Two jobs fall to this piece at the rear of a microscope objective: it clamps a stack of lens cells with about 110 N, and it limits the light to a numerical aperture of 0.14 at a focal length of 40 mm. Behind the last cell's end face (the datum, a ring from 19.8 to 21.6 mm across), the barrel has a female M23 x 0.5 thread from 1.0 ahead to its end at 6.0 behind; the piece must be adjustable by 0.5 either way and never project from the barrel. The light should be limited 3 mm behind the datum, where it leaves in parallel bundles tilted by up to 3.4 degrees; the fitter's face spanner has 2 mm pins, and 5,000 pieces are needed a year.

The light limit is a round hole of 2 × 40 × 0.14 = 11.2 mm. Its land is only 0.5 long, since a long one would clip tilted bundles. Behind it the hole opens to 11.8 over 2 mm; a 3.4 degree tilt needs 0.12 a side there and has 0.3. In front it opens to 15.

The length is 5.5 mm, so at the rearmost setting the ring is flush with the barrel's end. The M23 x 0.5 thread runs its full length. Tightening to 0.5 N m gives 0.5 / (0.2 × 0.023) = 110 N.

Two 2.2 mm holes, 17 apart and 2.5 deep, take the spanner. They leave 1.5 mm of metal toward the rear opening.

Brass C360 turns and threads cleanly in one part with the stop, and black oxide keeps the stop from reflecting.

CAD program (CadQuery, mm):

```python
"""Retaining ring."""

import cadquery as cq

THREAD_CHAMFER = 0.4
RING_THREAD_D = 23
RING_L = 5.5
STOP_D, STOP_Z, STOP_LAND = 11.2, 3, 0.5  # the stop sets the numerical aperture of 0.14
RING_FRONT_MOUTH, RING_REAR_MOUTH = 15, 11.8
SPANNER_D, SPANNER_DEPTH, SPANNER_SPAN = 2.2, 2.5, 17  # for a face spanner with 2 mm pins

ring = (
    cq.Workplane("XZ")  # both mouths narrow to the stop
    .polyline([
        (RING_FRONT_MOUTH / 2, 0),
        (RING_THREAD_D / 2, 0),
        (RING_THREAD_D / 2, RING_L),
        (RING_REAR_MOUTH / 2, RING_L),
        (STOP_D / 2, STOP_Z + STOP_LAND),
        (STOP_D / 2, STOP_Z),
    ])
    .close()
    .revolve(360, (0, 0, 0), (0, 1, 0))
    .edges(cq.selectors.RadiusNthSelector(-1))
    .chamfer(THREAD_CHAMFER)
    .faces(">Z")
    .workplane(origin=(0, 0, RING_L))
    .pushPoints([(SPANNER_SPAN / 2, 0), (-SPANNER_SPAN / 2, 0)])
    .hole(SPANNER_D, SPANNER_DEPTH)
)

result = ring
```
